This spring sits on the back of an M8 channel nut and pushes it up against the channel's lips until the bolt is tight. Datum: the thread's axis at the nut's back; x along the nut, y across.

The nut offers a slot centred at x = 8.6 mm, from y = -2.5 mm out to the edge at y = 9.75 mm. It is 1.5 mm deep, 1.6 mm wide at the rim and 0.9 mm at the floor. Its rims get folded over the wire, straight on the floor, between y = 6.8 and 8.9 mm.

The free end bears on the channel's flat floor, 4.2 mm above the back when pressed in and up to 5.4 mm when seated. Give at least 15 N seated and at most 30 N pressed. An 8 mm bolt passes through. Stay within 11 mm of the axis in y. Fitting turns the nut anticlockwise, seen from the spring. Dry interiors; 1,000,000 a year.

The slot settles the wire: 1.1 mm reaches its floor and just fits between its walls. A coil of 8.6 mm mean radius runs tangent into it, so the tail needs only a shallow ramp and a straight end.

Force must change little between 4.2 and 5.4 mm, which calls for a tall, soft coil. Hard drawn spring steel wire, 3.2 turns and about 17.7 mm free height give roughly 1.8 N/mm: about 25 N pressed and 21 N seated. Shear in the wire is 8 x 25 x 17.2 / (π x 1.1³) = 820 MPa, under half its tensile strength.

Four stacked wires would need 4.4 mm. The end turn therefore flares out by one wire and nests outside the turn below, so three wires stack to 3.3 mm.

It is wound left hand, so the cut end trails over the floor as the nut is turned in. A CNC coiler forms tail, ramp and changing pitch in one run. Stress relief, zinc plating and baking follow.

The part in build123d (millimetres):

```python
"""Spring. Free, with the body's back at z = 0."""

from build123d import *

WIRE, COIL_OUTER = 1.1, 18.3
COIL_R = (COIL_OUTER - WIRE) / 2
SEAT, OPEN, CLOSED = 2, 12.5, 1.2  # pitches of the seat turn, the open coil and the end turn
END_FLARE = WIRE  # sets the tip outside the turn below, where it nests when pressed
SEAT_Z, SEAT_CANT, END_CANT = 0.5, 6, 9  # where the seat turn starts above the back; the closed turns' cants, degrees
PITCH_RAMP = [(45, CLOSED + (OPEN - CLOSED) * third / 3, COIL_R) for third in (1, 2)]  # degrees, pitch and radius
COILS = [(SEAT_CANT, [(330, SEAT, COIL_R)]),  # each turn's cant against the one before, and its arcs
         (-SEAT_CANT, [*PITCH_RAMP, (225, OPEN, COIL_R), *PITCH_RAMP[::-1]]),
         (END_CANT, [(240, CLOSED, COIL_R), (90, CLOSED, COIL_R + END_FLARE), (90, CLOSED, COIL_R)])]
SLOT_DEPTH = 1.5
TAIL_TIP, TAIL_KNEE, TAIL_CREST, KNEE_R = 9.5, 4.5, 0.8, 3
TAIL_Z = WIRE / 2 - SLOT_DEPTH


def make_wire_path(step=15):
    """The spring's centre line: the tail in its slot, a ramp, and the coil, with a point every step degrees."""
    place, points = Pos(COIL_R, 0, SEAT_Z), [(COIL_R, 0, SEAT_Z)]
    for cant, arcs in COILS:
        place *= Rot(0, cant, 0)
        for angle, pitch, radius in arcs:
            for _ in range(angle // step):
                place *= Pos(-radius, 0, pitch * step / 360) * Rot(0, 0, -step) * Pos(radius, 0, 0)
                points.append(place.position)
    with BuildLine() as path:
        FilletPolyline((COIL_R, TAIL_TIP, TAIL_Z), (COIL_R, TAIL_KNEE, TAIL_Z),
                       (COIL_R, TAIL_CREST, SEAT_Z), points[0], radius=KNEE_R)
        Spline(points, tangents=[(0, -1, 0), -place.y_axis.direction], tangent_scalars=[1, 1])
    return path.wire()


path = make_wire_path()
with BuildPart() as spring:
    with BuildSketch(Plane(path @ 0, z_dir=path % 0)):
        Circle(WIRE / 2)
    sweep(path=path)

result = spring.part
```
